Inside a tilting camera ball, something has to hold the zoom camera and turn with the ball; 50 a year. Take the ball's centre, on the tilt axis, as datum. The camera is 50 mm wide and 60 mm high, centred there, with four M3 threads in its underside on 40 x 32 mm. Two trunnions with M12 ends come in along the axis; their shoulders are 75 mm apart, and each nut with the thread's end needs 4.5 mm inside. The ball's shells have flat inner sides 75 mm apart, and are screwed on by M3 at axis height, 25 mm ahead and behind. The ball's inside radius is 69 mm. The drive gives up to 0.56 N m.

A U folded from 3 mm 5052 links all three neighbours with two bends. Its outside width is 75 mm, so the trunnion shoulders and the ball's flat sides both bear on it. Inside there are 69 mm. A 50 mm camera leaves 9.5 mm on each side, enough for the nut and thread end with 5 mm to spare.

The base lies right under the camera, 30 to 33 mm below the axis, and takes its screws through four 3.4 mm holes. The sides rise to 13 mm above the axis, which leaves 7 mm over the 12.1 mm trunnion holes. The cradle is 62 mm long, so the M3 threads for the shells, cut directly in the sheet, sit 6 mm from its edges. The furthest corner is 57 mm from the centre, well inside the ball.

The part in CadQuery (millimetres):

```python
"""Cradle."""

import cadquery as cq

SIDES = (-1, 1)
CLEAR = {2: 2.4, 3: 3.4, 4: 4.5, 5: 5.5, 6: 6.6}  # clearance holes, ISO 273 medium
FRAME_T = 3
CRADLE_W, CRADLE_L, CRADLE_UP, CRADLE_SCREW_X, CRADLE_BORE = 75, 62, 13, 25, 12.1
ZOOM, ZOOM_SCREWS = (84, 50, 60), (40, 32)


def channel(length, width, leg, thick):
    """A folded channel along X: its back on z = 0, legs up, inside radius one thickness."""
    outside = (
        cq.Workplane("XY")
        .box(length, width, leg, centered=(True, True, False))
        .edges("|X and <Z")
        .fillet(2 * thick)
    )
    inside = (
        cq.Workplane("XY")
        .box(length, width - 2 * thick, leg, centered=(True, True, False))
        .edges("|X and <Z")
        .fillet(thick)
        .translate((0, 0, thick))
    )
    return outside.cut(inside)


CRADLE_LOW = -ZOOM[2] / 2 - FRAME_T

leg = CRADLE_UP - CRADLE_LOW
cradle = (
    channel(CRADLE_L, CRADLE_W, leg, FRAME_T)
    .translate((0, 0, CRADLE_LOW))
    .edges("|Y and >Z")
    .fillet(4)
)
cradle = (
    cradle.copyWorkplane(cq.Workplane("XY", origin=(0, 0, CRADLE_LOW + FRAME_T)))
    .rect(*ZOOM_SCREWS, forConstruction=True)
    .vertices()
    .hole(CLEAR[3], FRAME_T)
)
bores = (
    cq.Workplane("XZ")
    .circle(CRADLE_BORE / 2)
    .pushPoints([(side * CRADLE_SCREW_X, 0) for side in SIDES])
    .circle(3 / 2)
    .extrude(CRADLE_W, both=True)
)

result = cradle.cut(bores)
```
